Upper half of a round pod on a drone's arm tube. It carries a motor and holds that motor's circuit board. Heights count from the seam, x from the rotor axis along the tube, angles from x.
- Lower half: 2.7 mm screw holes, radius 51.2, at 45° and every 90°; 2 mm dowels at y ±43.6, 3 high; sealing cord, radius 46.9.
- Tube: 30 mm, axis in the seam, from x 52, behind a 31 × 3 rubber flange. A collar closes a 34.5 mm neck at x 80.5. Vertical M3 lock screw at x 91.
- Motor: 7.9 mm feet threaded M4, radius 19, at 60°, 180°, 300°, ending at 21.9; their screws come from inside, with an O-ring under each 7.6 mm head; 5 mm grommets, radius 29.3, at 159°, 180°, 201°, 222°, seated at 22.5.
- Board: 80 mm round, back at 17, M2 screws, radius 30.5, at 35°, 125°, 235°, 325°; hot area 18 × 39 at x −5, with a 1 mm pad.
- Load: 8 N m tilting, 105 N pull; rain.
- 500 a year.

The shell has to be light, watertight and a heat sink at once. I mill it from 6061-T6, which conducts well, and anodise it; 500 a year don't repay a casting die.

The wall is 1.2 mm behind a 3 mm seam flange, which gives the cord a flat face. The floor is stepped. It lies at 20.3 within radius 34, but a land stays at 17.8 over the hot area, so the 1 mm pad is squeezed to 0.8 mm and the heat enters thick metal. Four bosses carry the board at 17; their M2 threads are blind, so they can't leak.

The feet sit 0.6 mm deep in 8 mm seats, which take the motor's torque off the screws. Four outside lugs are tapped M2.5, so the screws come from below.

The neck is slit by 0.2 mm in each half from x 56, so the collar can close it on the tube. Behind the rubber flange the bore narrows in a curve, to 28 mm at the sides but only to 29.4 mm at the top, where the board's room cuts the step short to 0.3 mm. So the step only helps: the flange's own plug, pressed into the tube's end, holds it in place.

The model, in FreeCAD:

```python
"""Upper shell."""

import math
import FreeCAD as App
import Part
from FreeCAD import Vector

TUBE_D = 30
SOCKET_X = 49
LOCK_X, LOCK_SEAT_Z, LOCK_SEAT_D, LOCK_HOLE = 91, 16.9, 6.2, 3.2
POD_R, POD_RIM_Z = 48.5, 19.5
POD_TOP_R, POD_TOP_Z = 32.5, 22.5
NECK_R, NECK_END, NECK_BLEND, NECK_EDGE = 17.25, 95.5, 7, 0.8
SLIT, SLIT_START = 0.2, 56  # each shell's share of the clamping slit
LUG_CIRCLE_R, LUG_R, LUG_H, LUG_BLEND, LUG_ANGLE, LUGS = 51.2, 3, 5.5, 2.6, 45, 4
FLANGE_R, FLANGE_H, WALL_R, WALL_TOP_Z = 45.3, 3, 47.3, 16.8  # seam flange and the thin wall behind it
LEDGE_Z, FLOOR_R, FLOOR_Z, POCKET_CORNER = 17.8, 34, 20.3, 2.6  # stepped floor
THROAT_R, THROAT_BLEND = 14, 5  # cable way, whose step helps to hold the rubber flange
DOWEL_HOLE = 2.02
DOWEL_Y = 43.6
DOWEL_TAB_R = 2.4
LAND_X, LAND_L, LAND_W, LAND_CORNER = -5, 18, 39, 3  # cools the transistors and their drivers
BOARD_SCREW_R, BOARD_SCREW_ANGLES, BOARD_BOSS_R, BOARD_TAP = 30.5, (35, 125, 235, 325), 2.5, 4.7
FEET = 3
FOOT_ANGLE = 60
FOOT_CIRCLE_R = 19
FOOT_SEAT_D = 8
FOOT_SINK = 0.6
LEAD_R, PHASE_ANGLES, SENSOR_ANGLE = 29.3, (159, 180, 201), 222
BUSH_HOLE = 5
BOARD_R = 40
BOARD_Z = 17
CLEARANCE = {2: 2.2, 2.5: 2.7, 3: 3.4, 4: 4.5}
X, Z = Vector(1, 0, 0), Vector(0, 0, 1)


def polar(r, angle, z=0):
    return Vector(r * math.cos(math.radians(angle)), r * math.sin(math.radians(angle)), z)


def half_section(*corners):
    """A face in XZ from (radius, height) corners, to revolve."""
    points = [Vector(r, 0, z) for r, z in corners]
    return Part.Face(Part.makePolygon(points + points[:1]))


def minor_arc(centre, start, end):
    """The shorter arc from start to end."""
    spoke = start - centre
    middle = spoke + (end - centre)
    middle.normalize()
    return Part.Arc(start, centre + middle * spoke.Length, end).toShape()


def both_sides(edges, tip):
    """A path symmetric about the x axis, from its +y edges and the tip that joins the sides."""
    return [e.rotated(Vector(), X, 180) for e in edges] + [tip] + edges[::-1]


def notched_disc(r, notch, half_angle, angles):
    """A disc with a notch, drawn about +x, at each of the angles."""
    edges = []
    for angle, following in zip(angles, (*angles[1:], angles[0] + 360)):
        edges += [e.rotated(Vector(), Z, angle) for e in notch]
        rim = Part.Arc(polar(r, angle + half_angle), polar(r, (angle + following) / 2), polar(r, following - half_angle))
        edges.append(rim.toShape())
    return Part.Face(Part.Wire(edges))


def bores(places, diameter, bottom, top):
    """Upright cylinders between two heights."""
    return [Part.makeCylinder(diameter / 2, top - bottom, Vector(p.x, p.y, bottom)) for p in places]


LUG_PLACES = [polar(LUG_CIRCLE_R, LUG_ANGLE + k * 360 / LUGS) for k in range(LUGS)]
FOOT_PLACES = [polar(FOOT_CIRCLE_R, FOOT_ANGLE + k * 360 / FEET) for k in range(FEET)]
LEAD_PLACES = [polar(LEAD_R, a) for a in (*PHASE_ANGLES, SENSOR_ANGLE)]
BOARD_SCREW_PLACES = [polar(BOARD_SCREW_R, a) for a in BOARD_SCREW_ANGLES]
DOWEL_PLACES = [Vector(0, DOWEL_Y, 0), Vector(0, -DOWEL_Y, 0)]
POD_SLOPE = (POD_TOP_Z - POD_RIM_Z) / (POD_R - POD_TOP_R)


def lug_outline():
    """One lug on +x, blended into the pod's wall."""
    across = LUG_R + LUG_BLEND
    along = math.sqrt((POD_R + LUG_BLEND) ** 2 - across**2)
    centre = Vector(along, across, 0)
    root = centre * (POD_R / (POD_R + LUG_BLEND))
    side = Vector(along, LUG_R, 0)
    end = Vector(LUG_CIRCLE_R, LUG_R, 0)
    edges = [
        Part.makeLine(Vector(LUG_CIRCLE_R - 2 * LUG_R, 0, 0), root),
        minor_arc(centre, root, side),
        Part.makeLine(side, end),
    ]
    tip = Part.Arc(end, Vector(LUG_CIRCLE_R + LUG_R, 0, 0), Vector(LUG_CIRCLE_R, -LUG_R, 0)).toShape()
    return Part.Face(Part.Wire(both_sides(edges, tip)))


def mouth_outline():
    """The opening in the seam flange, with a tab for each dowel."""
    inner_r = FLANGE_R - POCKET_CORNER
    reach = DOWEL_TAB_R + POCKET_CORNER
    along = (inner_r**2 + DOWEL_Y**2 - reach**2) / (2 * DOWEL_Y)
    across = math.sqrt(inner_r**2 - along**2)
    centre = Vector(along, across, 0)
    tab = Vector(DOWEL_Y, 0, 0)
    touch = tab + (centre - tab) * (DOWEL_TAB_R / reach)
    corner = minor_arc(centre, centre * (FLANGE_R / inner_r), touch)
    tip = Part.Arc(touch, Vector(DOWEL_Y - DOWEL_TAB_R, 0, 0), Vector(touch.x, -touch.y, 0)).toShape()
    return notched_disc(FLANGE_R, both_sides([corner], tip), math.degrees(math.atan2(across, along)), (90, 270))


def floor_outline():
    """The deep part of the floor, round the board's bosses."""
    inner_r = FLOOR_R - POCKET_CORNER
    boss_r = BOARD_BOSS_R + 0.2
    across = boss_r + POCKET_CORNER
    along = math.sqrt(inner_r**2 - across**2)
    centre = Vector(along, across, 0)
    side = Vector(along, boss_r, 0)
    end = Vector(BOARD_SCREW_R, boss_r, 0)
    edges = [minor_arc(centre, centre * (FLOOR_R / inner_r), side), Part.makeLine(side, end)]
    tip = Part.Arc(end, Vector(BOARD_SCREW_R - boss_r, 0, 0), Vector(BOARD_SCREW_R, -boss_r, 0)).toShape()
    return notched_disc(FLOOR_R, both_sides(edges, tip), math.degrees(math.atan2(across, along)), BOARD_SCREW_ANGLES)


def socket_section():
    """Half of the tube's socket and of the throat behind it, in XY."""
    step = math.sqrt(THROAT_BLEND**2 - (THROAT_BLEND - TUBE_D / 2 + THROAT_R) ** 2)
    start = Vector(SOCKET_X - step, THROAT_R, 0)
    end = Vector(SOCKET_X, TUBE_D / 2, 0)
    outline = Part.makePolygon([
        start,
        Vector(BOARD_R, THROAT_R, 0),
        Vector(BOARD_R, 0, 0),
        Vector(NECK_END, 0, 0),
        Vector(NECK_END, TUBE_D / 2, 0),
        end,
    ])
    blend = minor_arc(Vector(SOCKET_X, TUBE_D / 2 - THROAT_BLEND, 0), start, end)
    return Part.Face(Part.Wire(outline.Edges + [blend]))


def pod_skin():
    """Half of the pod, solid: the seam on z = 0, the neck along +x."""
    pod = Part.makeCylinder(POD_R, 4 * POD_TOP_Z, Vector(0, 0, -2 * POD_TOP_Z)).rotated(Vector(), Z, 180)
    neck = Part.makeCylinder(NECK_R, NECK_END, Vector(), X).rotated(Vector(), X, -90)
    skin = pod.fuse(neck)
    skin = skin.makeFillet(NECK_BLEND, [e for e in skin.Edges if isinstance(e.Curve, Part.BSplineCurve)])
    skin = skin.makeChamfer(NECK_EDGE, [e for e in skin.Edges if e.CenterOfMass.x > NECK_END - 0.01])
    reach = POD_R + NECK_BLEND
    roof = half_section((0, 0), (2 * NECK_END, 0), (2 * NECK_END, POD_RIM_Z), (reach, POD_RIM_Z - POD_SLOPE * NECK_BLEND), (POD_TOP_R, POD_TOP_Z), (0, POD_TOP_Z))
    skin = skin.common(roof.rotated(Vector(), Z, 180).revolve(Vector(), Z, 360))
    lug = lug_outline().extrude(Vector(0, 0, LUG_H))
    lugs = [lug.rotated(Vector(), Z, LUG_ANGLE + k * 360 / LUGS) for k in range(LUGS)]
    return skin.fuse(lugs).removeSplitter()


def pod_shell():
    """What both shells share."""
    # Room for the controller
    room = mouth_outline().extrude(Vector(0, 0, LEDGE_Z))
    room = room.cut(bores(BOARD_SCREW_PLACES, 2 * BOARD_BOSS_R, BOARD_Z, LEDGE_Z))
    wall = Part.makeCylinder(WALL_R, WALL_TOP_Z - FLANGE_H, Vector(0, 0, FLANGE_H))
    land = Part.makeBox(LAND_L, LAND_W, FLOOR_Z - LEDGE_Z, Vector(LAND_X - LAND_L / 2, -LAND_W / 2, LEDGE_Z))
    land = land.makeFillet(LAND_CORNER, [e for e in land.Edges if e.BoundBox.ZLength > 1])
    floor = floor_outline().translated(Vector(0, 0, LEDGE_Z)).extrude(Vector(0, 0, FLOOR_Z - LEDGE_Z))
    floor = floor.cut(land)
    shell = pod_skin().cut(room).cut(wall).cut(floor)
    shell = shell.cut(bores(BOARD_SCREW_PLACES, 2, BOARD_Z, BOARD_Z + BOARD_TAP))  # M2
    # Slit socket for a 30 mm tube, with the lock screw's seat
    shell = shell.cut(socket_section().revolve(Vector(), X, 360))
    shell = shell.cut(Part.makeBox(NECK_END, 4 * NECK_R, 2 * SLIT, Vector(SLIT_START, -2 * NECK_R, -SLIT)))
    lock = [Vector(LOCK_X, 0, 0)]
    shell = shell.cut(bores(lock, LOCK_SEAT_D, LOCK_SEAT_Z, 2 * LOCK_SEAT_Z))
    shell = shell.cut(bores(lock, LOCK_HOLE, 0, LOCK_SEAT_Z))
    # Seats for the motor's feet and lead bushes
    shell = shell.cut(bores(FOOT_PLACES, FOOT_SEAT_D, POD_TOP_Z - FOOT_SINK, POD_TOP_Z + FOOT_SINK))
    shell = shell.cut(bores(FOOT_PLACES, CLEARANCE[4], BOARD_Z, POD_TOP_Z))
    shell = shell.cut(bores(LEAD_PLACES, BUSH_HOLE, BOARD_Z, POD_TOP_Z))
    return shell.cut(bores(DOWEL_PLACES, DOWEL_HOLE, 0, FLANGE_H))


result = pod_shell().cut(bores(LUG_PLACES, 2.5, 0, LUG_H))  # M2.5
Part.show(result)
```
